- Job: keep a slide-in battery pack of about 3 kg from moving forward out of a mobile robot. It comes off by hand tools at every battery swap.
- The pack ends in a tongue 30 wide and 2 thick that hangs down outside the robot's front wall. Datum: the lower of two M5 studs in that wall, on the tongue's centre line. The second stud is 21 above it.
- The tongue reaches from 9 below the datum to 45 above. Its two holes are 6.6 wide, and the studs stand 11 proud of it.
- A stop button's legend disc, 58 across, has its centre 55 to one side and 5 above the datum. It must stay uncovered.
- Load: 30 N forward, the pack's weight taken as a jolt.
- Indoor use. Three a year.

An M5 lock nut is 8 across flats and would bear on only a thin rim round the tongue's 6.6 holes. A plate over the tongue, with 5.5 holes, spreads the clamping across its full width. Thirty newtons is little for two M5 studs, so the plate is 3 mm 5052 sheet, laser cut and tumbled, with no bend.

The outline runs from 13 below the lower stud to 59 above it. It is 30 wide at the foot, like the tongue, and widens to 66 at the top. A plate 66 wide all the way down would cover the edge of the stop legend, which comes within 26 of the centre line. The taper passes the disc with about 5 mm to spare. The top edge has a round notch of 32 radius, 16 deep, and the corners are rounded to 2 for the hand that takes it off.

The model, in CadQuery:

```python
"""Battery retainer."""

import cadquery as cq

CLEAR = {2: 2.4, 2.5: 2.9, 3: 3.4, 4: 4.5, 5: 5.5, 6: 6.6}
SHEET = 3
RETAINER_W, RETAINER_Z, RETAINER_NOTCH, RETAINER_SCREW_Z = (30, 66), (80, 152), 32, (93, 114)  # at its foot and its top


def make_battery_retainer():
    """It clamps the pack's tongue to the front wall; y is the height above the floor, and the datum, the lower stud, lies at y = 93."""
    (foot, top), (low, high) = RETAINER_W, RETAINER_Z
    return (
        cq.Workplane("XY")
        .polyline([(foot / 2, low), (top / 2, high), (-top / 2, high), (-foot / 2, low)])
        .close()
        .extrude(SHEET)
        .moveTo(0, high + RETAINER_NOTCH / 2)
        .circle(RETAINER_NOTCH)
        .cutBlind(SHEET)
        .edges("|Z")
        .fillet(2)
        .faces(">Z")
        .workplane(origin=(0, 0, SHEET))
        .pushPoints([(0, z) for z in RETAINER_SCREW_Z])
        .hole(CLEAR[5])
    )


result = make_battery_retainer()
```
